- Job: the seat that carries a take-out robot's traverse beam on its welded pedestal.
- Datum: middle of the pedestal's foot; x runs along the beam.
- Below: two upright side plates, 8 mm thick, outer faces 166 mm apart, from x = -132 to 622. Cross webs between them have outer faces at x = -72 and 565; the ends beyond the webs are open.
- Above: a flat-bottomed steel tube, 180 mm wide. It has M10 threads inside, at x = -116, -90, 582 and 608, 48 mm either side of the middle.
- Load: a 53 kg carriage that runs out to x = 1,250 and stops with a mean 1.9 kN along the beam; about 200 N m of twist.
- The beam carries ground rails, so its seat must be flat after all welding.
- Indoors, beside a moulding press. 300 a year.

The beam must lie on a flat face, yet everything under that face is welded. So this is an S235 plate, laser-cut from thicker stock, welded to the sides and webs, and only then drilled and faced to 12 mm. The face is masked when the pedestal is coated, so that paint does not spoil it.

At 766 × 176 mm the plate stands 6 mm past the side plates at their ends and 5 mm past their outer faces. That ledge carries the fillet welds.

Eight 11 mm holes match the beam's threads. They all lie beyond the webs, so the M10 screws go in from below through the pedestal's open ends. Even at x = 582 a 16 mm screw head clears the web by 9 mm.

CAD program (CadQuery, mm):

```python
"""Pedestal top. Origin in its underside, over the middle of the foot."""

import cadquery as cq

CLEAR = {3: 3.4, 4: 4.5, 5: 5.5, 6: 6.6, 8: 9, 10: 11, 16: 17.5}
FOOT = (276, 176, 20)
TOP_T = 12
TOP_X = (-138, 628)
BEAM_BOLT_X, BEAM_BOLT_Y = (-116, -90, 582, 608), 48

top = (
    cq.Workplane("XY")
    .box(TOP_X[1] - TOP_X[0], FOOT[1], TOP_T, centered=(False, True, False))
    .translate((TOP_X[0], 0, 0))
    .edges("|Z")
    .fillet(4)
    .faces(">Z")
    .workplane(origin=(0, 0, 0))
    .pushPoints([(x, y) for x in BEAM_BOLT_X for y in (-BEAM_BOLT_Y, BEAM_BOLT_Y)])
    .hole(CLEAR[10])
)

result = top
```
